We need 1,200 blank top jaws a year for a two-jaw lathe chuck. The user bores the gripping end to fit each casting and may take away up to 30 mm.

Take the tooth crests on the underside as datum. The blank sits on a master jaw with a 1.5 mm x 60° serration, 64.5 mm long. A T-nut tongue, 13.96 wide, stands 3.5 above the datum along the middle. Two M12 x 30 cap screws, 25 apart, go down into the T-nut, whose underside is 17 below the datum; they must not come out there. Screw heads are 18 across and 12 high and must stay clear of tools. The guide below is 35 wide.

Each blank presses on the work with up to 28.5 kN, in coolant.

Users have to bore this piece on their own lathe, so it is C45, milled from bar and left unhardened.

The blank is 95 x 35 x 35. The first bolt is 46 from the gripping end and its counterbore is 20.5 wide at the chamfered mouth, so 35.75 of solid metal lies in front of it. After the deepest boring, 5.75 is left.

The bolt seats are 13.5 above the crests. A 30 mm screw then ends 16.5 below them, 0.5 short of the T-nut's underside, and its head lies 9.5 under the top face. The slot is 14 wide and 4 deep, which clears the tongue by 0.5.

Fifty teeth cover 75 mm, more than the master jaw's 64.5, so the blank can shift by whole teeth and keep most of them engaged. The first 20 mm has no teeth and is cut back 1.5. The top and upright edges have 0.5 chamfers.

The model, in CadQuery:

```python
"""Soft jaw."""

from math import radians, tan
import cadquery as cq

EDGE = 0.5
MOUTH = 0.75
BOLT_HOLE = 13
TOOTH_PITCH = 1.5
TOOTH_ANGLE = 60
SLOT_W = 14
JAW_BOLT_PITCH = 25
TOOTH_DEEP = 1.05
SOFT_L, SOFT_W, SOFT_H, SOFT_SLOT_DEEP = 95, 35, 35, 4
SOFT_BOLTS, SOFT_SEAT = (46, 46 + JAW_BOLT_PITCH), 19
SOFT_SEAT_Z, SOFT_PLAIN, SOFT_PLAIN_DEEP = 13.5, 20, 1.5
SOFT_TEETH = round((SOFT_L - SOFT_PLAIN) / TOOTH_PITCH)


def serration(start, teeth, crest, way):
    """The vees of a 1.5 x 60 serration, from one half vee to the other."""
    half = TOOTH_DEEP * tan(radians(TOOTH_ANGLE / 2))
    return (
        cq.Sketch()
        .push([(start + k * TOOTH_PITCH, crest) for k in range(teeth + 1)])
        .polygon([(-half, 0), (0, way * TOOTH_DEEP), (half, 0), (-half, 0)])
    )


slot = cq.Workplane("XY").box(SOFT_L, SLOT_W, SOFT_SLOT_DEEP, centered=(False, True, False))
plain = cq.Workplane("XY").box(SOFT_PLAIN, SOFT_W, SOFT_PLAIN_DEEP, centered=(False, True, False))
vees = (
    cq.Workplane("XZ")
    .placeSketch(serration(SOFT_PLAIN, SOFT_TEETH, 0, 1))
    .extrude(SOFT_W, both=True)
)
bolts = [(x, 0) for x in SOFT_BOLTS]

jaw = (
    cq.Workplane("XY")
    .box(SOFT_L, SOFT_W, SOFT_H, centered=(False, True, False))
    .edges("|Z")
    .chamfer(EDGE)
    .faces(">Z")
    .edges()
    .chamfer(EDGE)
    .cut(slot)
    .cut(plain)
    .cut(vees)
    .copyWorkplane(cq.Workplane("XY", origin=(0, 0, SOFT_H)))
    .pushPoints(bolts)
    .cskHole(SOFT_SEAT, SOFT_SEAT + 2 * MOUTH, 90, depth=SOFT_H - SOFT_SEAT_Z)
    .pushPoints(bolts)
    .hole(BOLT_HOLE)
)

result = jaw
```
